- A helper steps on this part to tip an empty wheelchair back onto its two rear rollers.
- It sits between two aluminium arms whose inner faces are 144 mm apart, and ties them together.
- Each arm has two holes for M6 bolts. Hole A is the datum; hole B lies 30 mm forward and 2 mm higher.
- The rollers, 50 mm across, turn on the bolts through A, outside the arms. The floor is 60 mm below A.
- Tipped back by up to 21° on the rollers, the chair must not scrape this part on the floor.
- A battery slides out rearward overhead, its underside 24 mm above A.
- Load: a shoe about 90 mm wide, 1,000 N.
- Mud, rain and road salt; must not hold water.
- Needed: 4,000 a year.

The part is a step and a tie at once, so I make it a channel that opens upward. It is 144 mm wide outside, 52 long and 29 high, in 3.42 mm S355, laser-cut, bent twice and then painted all over against rust. The side walls lie flat on the arms and take the four bolts in 6.6 mm holes. The floor is the tread.

The tread's weakest line is its middle, where a row of five 12 mm holes leaves 40 mm of width. With 1,000 N spread over a 90 mm shoe and the ends taken as free, it bends with about 300 MPa, under the yield of 355. The bolted walls hold the ends and lower that. The holes drain the channel.

The floor lies 19 mm below hole A and runs only 11 mm behind it. At 21° of tilt its rear edge still clears the ground by about 3 mm. The walls end 10 mm above A, well under the battery.

The part in CadQuery (millimetres):

```python
"""Pedal. x points forward and z up; y = 0 is midway between the arms, z = 0 is the tread's underside, and hole A lies at x = -160, z = 19."""

import cadquery as cq

TIP_Y, TIP_AXLE, TIP_BOLT = 72, (-160, 60), (-130, 62)  # half the gap between the arms; holes A and B, from the rear axle (minus is behind it) and above the ground
PEDAL_T, PEDAL_X, PEDAL_Z, PEDAL_TOP = 3.42, (-171, -119), 41, 70


def channel(half, height, t):
    """A sheet bent to a U that opens upward, with an inner radius of one thickness."""
    length, middle = PEDAL_X[1] - PEDAL_X[0], sum(PEDAL_X) / 2
    outside = (
        cq.Workplane("XY", origin=(middle, 0, 0))
        .box(length, 2 * half, height, centered=(True, True, False))
        .edges("|X").edges("<Z").fillet(2 * t)
    )
    inside = (
        cq.Workplane("XY", origin=(middle, 0, t))
        .box(length, 2 * (half - t), height - t, centered=(True, True, False))
        .edges("|X").edges("<Z").fillet(t)
    )
    return outside.cut(inside)


PEDAL_BOLTS = [(x, z - PEDAL_Z) for x, z in (TIP_AXLE, TIP_BOLT)]
PEDAL_HOLES = [(sum(PEDAL_X) / 2, y) for y in range(-48, 49, 24)]

pedal = channel(TIP_Y, PEDAL_TOP - PEDAL_Z, PEDAL_T)
pedal = pedal.cut(cq.Workplane("XZ").pushPoints(PEDAL_BOLTS).circle(6.6 / 2).extrude(TIP_Y, both=True))
pedal = pedal.cut(cq.Workplane("XY").pushPoints(PEDAL_HOLES).circle(12 / 2).extrude(PEDAL_T))

result = pedal
```
